A 0.7 kg camera gimbal hangs from this part, which rests on four silicone balls so that rotor vibration stays out of the picture. The yaw axis is the datum, with y to the rear. The balls' necks take 7 mm holes at x = ±42, y = ±48. Below, the yaw motor is held by four M2.5 screws on a 19 mm circle; the gimbal's leads rise through a 10 mm cable bush on the axis and a 4 mm port at y = 15.5. Above sits a 58 mm square hood, held by 2.2 mm tapping screws at ±24.5 mm both ways. A 3 mm stop pin passes through at y = -23 and takes 9 N sideways. Landings reach 2 g; 120 are needed a year.

Everything here fixes to one of two parallel faces, so I use flat sheet, 1.5 mm 6061-T6, laser-cut with all its holes in one go. That keeps motor, pin and mounts true to each other.

The middle is a 60 mm square, 1 mm larger than the hood on every side, and closes the hood from below. Four arms, 16 mm wide, run out along the diagonals to the balls; a full rectangle would add mass without helping.

At 2 g a ball carries 0.7 x 9.81 x 2 / 4 = 3.4 N. About 24 mm from the square's edge, that bends an arm by 0.08 N m, or 14 MPa. The 7 mm hole leaves 4.5 mm of metal on each side of the ball's neck.

The pin's hole is 3.1 mm, so the sheet backs the pin up close to where it is struck.

CAD program (FreeCAD, mm):

```python
"""Gimbal plate."""

import math
import FreeCAD as App
import Part
from FreeCAD import Vector

CLEAR = {2: 2.4, 2.5: 2.9, 3: 3.4, 4: 4.5, 5: 5.5, 6: 6.6}
BOND = 0.1  # a glue line
THIN = 1.5
PIN_D = 3  # the stop pin, a dowel ISO 2338
DAMPER_AT = (42, 48)
DAMPER_HOLE = 7
BUSH_HOLE = 10
HOOD_W = 58
HOOD_SCREW = 24.5
DRIVE_PCD = 19
STOP_HOLE = PIN_D + BOND
YAW_STOP_R = 23
PORT_D = 4
YAW_PORT = (0, 15.5)
SIDES = (1, -1)


def four(x, y):
    return [(x, y), (-x, y), (-x, -y), (x, -y)]


def polar(r, angle):
    return r * math.cos(math.radians(angle)), r * math.sin(math.radians(angle))


def circle_of(pcd, count=4, start=45):
    return [polar(pcd / 2, start + 360 / count * i) for i in range(count)]


def pierce(shape, d, points):
    """Round holes through the plate."""
    return shape.cut([Part.makeCylinder(d / 2, THIN, Vector(x, y, 0)) for x, y in points])


def slot(length, width):
    x, r = length / 2, width / 2
    wire = Part.Wire([
        Part.LineSegment(Vector(-x, -r, 0), Vector(x, -r, 0)).toShape(),
        Part.Arc(Vector(x, -r, 0), Vector(x + r, 0, 0), Vector(x, r, 0)).toShape(),
        Part.LineSegment(Vector(x, r, 0), Vector(-x, r, 0)).toShape(),
        Part.Arc(Vector(-x, r, 0), Vector(-x - r, 0, 0), Vector(-x, -r, 0)).toShape(),
    ])
    return Part.Face(wire).extrude(Vector(0, 0, THIN))


DRIVE_HOLES = circle_of(DRIVE_PCD)

reach, angle = math.hypot(*DAMPER_AT), math.degrees(math.atan2(DAMPER_AT[1], DAMPER_AT[0]))
w = HOOD_W + 2
plate = Part.makeBox(w, w, THIN, Vector(-w / 2, -w / 2, 0))
plate = plate.makeFillet(5, [e for e in plate.Edges if e.BoundBox.ZLength > THIN / 2])
arms = [slot(2 * reach, 16).rotated(Vector(0, 0, 0), Vector(0, 0, 1), side * angle) for side in SIDES]
plate = plate.multiFuse(arms).removeSplitter()
plate = pierce(plate, DAMPER_HOLE, four(*DAMPER_AT))
plate = pierce(plate, CLEAR[2.5], DRIVE_HOLES)
plate = pierce(plate, CLEAR[2], four(HOOD_SCREW, HOOD_SCREW))
plate = pierce(plate, BUSH_HOLE, [(0, 0)])
plate = pierce(plate, PORT_D, [YAW_PORT])
plate = pierce(plate, STOP_HOLE, [(0, -YAW_STOP_R)])

result = plate
Part.show(result)
```
